Half of a two-blade folding rotor that turns anticlockwise, seen from above, on a toy drone. Datum in mm: the blade's pivot axis, z up from the arm's top face.

What it must fit:
- Pivot post 3.2 across, 6.2 from the rotor axis. The eye lies between a pad at z 5.05 and a cap at z 7.7, and must swing freely 100° each way.
- A ring on the arm under the rotor rises to z 1.3.
- The drone's body comes within 58.5 of the rotor axis in plan.

What it must do:
- Give about half of 0.48 N at 7,800 rpm, and hover on as little power as possible.
- Open by its own spin.
- Survive hitting furniture, and be mild to fingers.

1,200,000 a year, all of this hand.

A large rotor hovers on less power, so the blade takes nearly all the room: 51.5 mm from pivot to tip, or 57.7 from the rotor axis.

Pitch falls from about 20° near the root to 12° near the tip, because the tip moves faster. Seen from above, the chord is widest, 13.6 mm, at 10 mm out and 6.6 near the tip. Its lowest edge lies about 0.9 mm higher than the arm's ring, so the blade can also fold across it.

PP bends on a hard edge and springs back where a stiffer plastic would snap. It is injection moulded, with edges 0.7 mm thick so that it fills and stays blunt.

The blade weighs about 0.45 g with its centre 26 mm from the rotor axis: 0.00045 x 0.026 x 817² = 7.8 N outward. The eye, 6.6 mm across with a 3.45 hole and 2.4 high, has 7.6 mm² to bear it, about 1 MPa. A round pad carries the eye into the blade.

The model, in CadQuery:

```python
"""Blade A."""

import math
import cadquery as cq

LEAD_IN = 0.3
PIVOT_D = 3.2
PIVOT_PLAY = 0.25
EYE_D = 6.6
EYE_Z = (5.1, 7.5)
CAMBER = 0.05
ROOT_W, ROOT_L = 5.6, 3.8                               # the round pad that carries the eye out into the blade
BLADE_EDGE = 0.7                                        # blunt enough for PP to fill
BLADE = [(2.2, -2.0, 2.0, 6.1, 6.5, 1.5), (4, -3.2, 3.4, 5.4, 6.8, 1.3), (6.5, -6.2, 5.6, 2.9, 7.3, 1.1), (10, -6.6, 7.0, 2.6, 7.6, 0.95),
         (25, -5.3, 5.6, 3.5, 7.0, 0.8), (49, -3.3, 3.3, 4.8, 6.2, 0.7), (50.9, -2.8, 2.9, 4.9, 6.1, 0.7), (51.5, -1.9, 2.1, 5.1, 5.9, 0.7)]


def tan(degrees):
    return math.tan(math.radians(degrees))


def seat_hole(z0, z1, d):
    """A hole whose mouth at z0 has a lead-in chamfer."""
    mouth = cq.Workplane("XY", origin=(0, 0, z0)).circle(d / 2 + LEAD_IN * tan(30)).extrude(LEAD_IN + 0.1, taper=30)
    return cq.Workplane("XY", origin=(0, 0, z0)).circle(d / 2).extrude(z1 - z0).union(mouth)


def even(rows, count):
    """Rows at even steps, on curves that pass through the given ones and never overshoot them."""
    steps = [math.hypot(b[0] - a[0], max(abs(v - u) for u, v in zip(a[1:], b[1:]))) for a, b in zip(rows, rows[1:])]
    rates = [[(v - u) / h for u, v in zip(a, b)] for a, b, h in zip(rows, rows[1:], steps)]
    slopes = [rates[0], *([2 * p * q / (p + q) if p * q > 0 else 0 for p, q in zip(a, b)] for a, b in zip(rates, rates[1:])), rates[-1]]
    out = []
    for i in range(count):
        s, k = i * sum(steps) / (count - 1), 0
        while k < len(steps) - 1 and s > steps[k]:
            s, k = s - steps[k], k + 1
        t, h = s / steps[k], steps[k]
        out.append([(1 + 2 * t) * (1 - t) ** 2 * a + t * (1 - t) ** 2 * h * p + t * t * (3 - 2 * t) * b + t * t * (t - 1) * h * q
                    for a, b, p, q in zip(rows[k], rows[k + 1], slopes[k], slopes[k + 1])])
    return out


def blade_lines():
    """At each station the trailing edge, the crest and the leading edge of the camber line, and the thickness."""
    return [(cq.Vector(x, y0, z0), cq.Vector(x, (y0 + y1) / 2, (z0 + z1) / 2 + CAMBER * (y1 - y0)), cq.Vector(x, y1, z1), t)
            for x, y0, y1, z0, z1, t in even(BLADE, 36)]


def make_blade_a():
    sections = []
    for tail, crest, nose, t in blade_lines():
        skins = [(tail + cq.Vector(0, 0, s * BLADE_EDGE / 2), crest + cq.Vector(0, 0, s * t * 0.55), nose + cq.Vector(0, 0, s * BLADE_EDGE / 2))
                 for s in (1, -1)]
        upper, lower = [cq.Edge.makeBezier([a, b * 2 - (a + c) * 0.5, c]) for a, b, c in (skins[0], skins[1][::-1])]
        sections.append(cq.Wire.assembleEdges([
            upper,
            cq.Edge.makeLine(skins[0][2], skins[1][2]),
            lower,
            cq.Edge.makeLine(skins[1][0], skins[0][0]),
        ]))
    height = EYE_Z[1] - EYE_Z[0]
    eye = (
        cq.Workplane("XY", origin=(0, 0, EYE_Z[0]))
        .circle(EYE_D / 2)
        .extrude(height)
        .moveTo(ROOT_L / 2, 0)
        .slot2D(ROOT_L + ROOT_W, ROOT_W)
        .extrude(height)
    )
    return (
        cq.Workplane(obj=cq.Solid.makeLoft(sections))
        .union(eye)
        .cut(seat_hole(*EYE_Z, PIVOT_D + PIVOT_PLAY))
    )


result = make_blade_a()
```
